- Cover for a service opening in the side of a robot's forearm, behind which wrist leads are plugged together.
- Datum: the opening's centre, x along the forearm.
- Opening: 270 × 46 mm with round ends. Round it runs a flat milled face, 296 × 72 mm, also with round ends.
- M4 threads in that face: (±141, 0), (0, ±29), (±77, ±29).
- The plug block, its screws and the leads stay at least 5 mm below the face.
- No load passes through it; the forearm is stiff without it.
- Dust, splash and spatter, IP54. It comes off when a lead is changed.
- Make 400 a year.

Nothing behind the opening rises to the face, so the cover needs no depth. A flat plate does the job and costs much less than a cast lid.

I cut it by laser from 4 mm S355. The outline repeats the milled face, 296 × 72 mm with 36 mm end radii, which leaves a sealing land 13 mm wide all round the opening for liquid gasket.

Eight 4.5 mm holes match the M4 threads. Along the sides they stand 77 mm apart, and each centre lies 7 mm in from the edge. Button-head screws keep the outside low.

Tumbling takes the burr off, since a fitter handles the plate at each lead change, and powder coating keeps rust away.

The part in FreeCAD (millimetres):

```python
"""Neck plate. The opening's centre, the brief's datum, lies at x = -468 here; z = 0 rests on the milled face."""

import FreeCAD as App
import Part
from FreeCAD import Vector

CLEAR = {3: 3.4, 4: 4.5, 5: 5.5, 6: 6.6, 8: 9, 10: 11, 12: 13.5}


def grid(across, up):
    return [(a, b) for a in across for b in up]


NECK_COVER = [(-580, 0, 36), (-356, 0, 36)]
NECK_PLATE_T = 4
NECK_SCREWS = [(-609, 0), (-327, 0), *grid((-545, -468, -391), (-29, 29))]       # M4, their button heads stand on the plate

(x0, y0, r0), (x1, y1, r1) = NECK_COVER
outline = Part.Wire([
    Part.LineSegment(Vector(x0, y0 - r0, 0), Vector(x1, y1 - r1, 0)).toShape(),
    Part.Arc(Vector(x1, y1 - r1, 0), Vector(x1 + r1, y1, 0), Vector(x1, y1 + r1, 0)).toShape(),
    Part.LineSegment(Vector(x1, y1 + r1, 0), Vector(x0, y0 + r0, 0)).toShape(),
    Part.Arc(Vector(x0, y0 + r0, 0), Vector(x0 - r0, y0, 0), Vector(x0, y0 - r0, 0)).toShape(),
])
plate = Part.Face(outline).extrude(Vector(0, 0, NECK_PLATE_T))

holes = [Part.makeCylinder(CLEAR[4] / 2, NECK_PLATE_T + 2, Vector(a, b, -1)) for a, b in NECK_SCREWS]

result = plate.cut(holes)
Part.show(result)
```
